The battery of our drone plugs into a fixed XT90 plug beside the tray. Something has to hold that plug on a tray post, and it must go on and off with the post in place.

The post is a smooth Ø6 mm aluminium rod, upright, with 75 mm of it free. Take its axis as datum. The battery slides past on the inboard side, so stay within 11 mm of the axis there. Outboard, fore and aft there is room.

The plug body is 10.4 × 22 mm in section and 16 mm long, with two corners cut off on the minus side. It must face the tail. Two Ø5 mm leads leave its back, soldered to pins 11 mm apart, and go up to the body. Plugging in takes about 40 N, and the holder must not turn on the post. 500 a year.

With cavities from several sides and only 500 a year, this part suits nylon powder printing in PA12, which needs no mould or slides.

A 6.04 mm slot, open inboard, lets the holder go onto the post from the side. Two pairs of jaws, each 10 mm high and 6 mm thick, are drawn shut by M2.5 × 22 screws with lock nuts. They reach 8 mm inboard, clear of the battery. The slot can't be left as printed: powder printing holds it only to about ±0.2 mm, and the short jaws close by only about 0.1 mm at the post. So it is printed 5.7 mm wide, at most 5.9 mm with that error, and milled to 6.04 mm.

The plug stands upright close to the post, its centre 9.2 mm from the axis. That keeps the twist down to 40 × 0.0092 = 0.37 N m. I expect the jaws to hold about 0.6 N m, still to be tested. The wall between plug and post is 0.88 mm at its thinnest.

The pocket follows the plug's cut corners, so it cannot go in reversed. Nothing in the pocket's shape stops the plug from coming out toward the tail when the battery is unplugged, so it is glued in with epoxy, which fills the 0.1 mm of play on each side. Behind it a well leaves room for the solder joints. One lead rises through the top, the other leaves at the back.

The model shows the finished holder, its slot milled. For the print file, `make_plug_holder(5.7)` builds it with the narrow slot.

The model, in OpenSCAD:

```openscad
// Plug holder.

$fn = 96;
eps = 0.01;

CLEAR_M25 = 2.7;
POST_D = 6;
HOLDER_H = 33;
HOLDER_X = [1.5, 15.5];
HOLDER_Y = [-9, 22];
XT90 = [10.4, 22];
XT90_L = 16;
XT90_AT = [9.2, 14];
// the holder's jaws go onto its post from the side, their screws tightened to 0.15 N m over the nuts' drag
RING_H = 10;
EAR_X = -4.6;
EAR_Y = 9;
EAR_END = -8;
EAR_ROOT = 2;
RINGS_Z = [RING_H / 2, HOLDER_H - RING_H / 2];
LEAD_Y = [HOLDER_Y[0] + XT90_L + 2.5, HOLDER_Y[0] + XT90_L + 9];

module rounded(width, length, radius, at = [0, 0]) {
    translate(at)
        offset(r = radius)
            square([width - 2 * radius, length - 2 * radius], center = true);
}

FACING_BACK = [90, 0, 0];

// The keyed section of an XT plug: two corners are cut off, on the side of the minus pin.
module xt_outline(width, height) {
    x = width / 2;
    y = height / 2;
    c = width * 0.28;
    polygon([[-x + c, -y], [x - c, -y], [x, -y + c], [x, y], [-x, y], [-x, -y + c]]);
}

module ears() {
    x0 = HOLDER_X[0];
    rounded(POST_D - EAR_END, 2 * EAR_Y, 1, [(POST_D + EAR_END) / 2, 0]);
    // fillet at the root of the ear
    difference() {
        translate([x0 - EAR_ROOT, EAR_Y - 1])
            square(EAR_ROOT + 1);
        translate([x0 - EAR_ROOT, EAR_Y + EAR_ROOT])
            circle(EAR_ROOT);
    }
}

// The finished holder; it is printed with a slot of 5.7, which is then milled.
module plug_holder(slot = POST_D + 0.04) {
    x0 = HOLDER_X[0];
    x1 = HOLDER_X[1];
    y0 = HOLDER_Y[0];
    y1 = HOLDER_Y[1];
    difference() {
        union() {
            linear_extrude(HOLDER_H)
                rounded(x1 - x0, y1 - y0, 1.5, [(x0 + x1) / 2, (y0 + y1) / 2]);
            for (z = RINGS_Z)
                translate([0, 0, z - RING_H / 2])
                    linear_extrude(RING_H)
                        ears();
        }

        // clamping screws
        for (z = RINGS_Z)
            translate([EAR_X, 0, z])
                rotate([90, 0, 0])
                    cylinder(r = CLEAR_M25 / 2 + 0.05, h = 3 * EAR_Y, center = true);

        // slot for the post
        translate([0, 0, -eps])
            linear_extrude(HOLDER_H + 2 * eps)
                hull()
                    for (x = [EAR_END, 0])
                        translate([x, 0])
                            circle(d = slot);

        // the plug is glued in with epoxy
        translate([XT90_AT[0], y0 - 2 + XT90_L, XT90_AT[1]])
            rotate(FACING_BACK)
                linear_extrude(XT90_L)
                    xt_outline(XT90[0] + 0.2, XT90[1] + 0.2);

        // well for the solder tabs and the leads
        translate([0, 0, 4])
            linear_extrude(HOLDER_H)
                rounded(7, 13.5, 1, [XT90_AT[0], (LEAD_Y[0] + LEAD_Y[1]) / 2]);
        translate([XT90_AT[0], y0 + XT90_L - 2, XT90_AT[1]])
            cube([7, 6, XT90[1] - 4], center = true);

        // the lower lead leaves at the back
        translate([XT90_AT[0], y1, XT90_AT[1] - 2])
            cube([7, 6, 14], center = true);
    }
}

plug_holder();
```
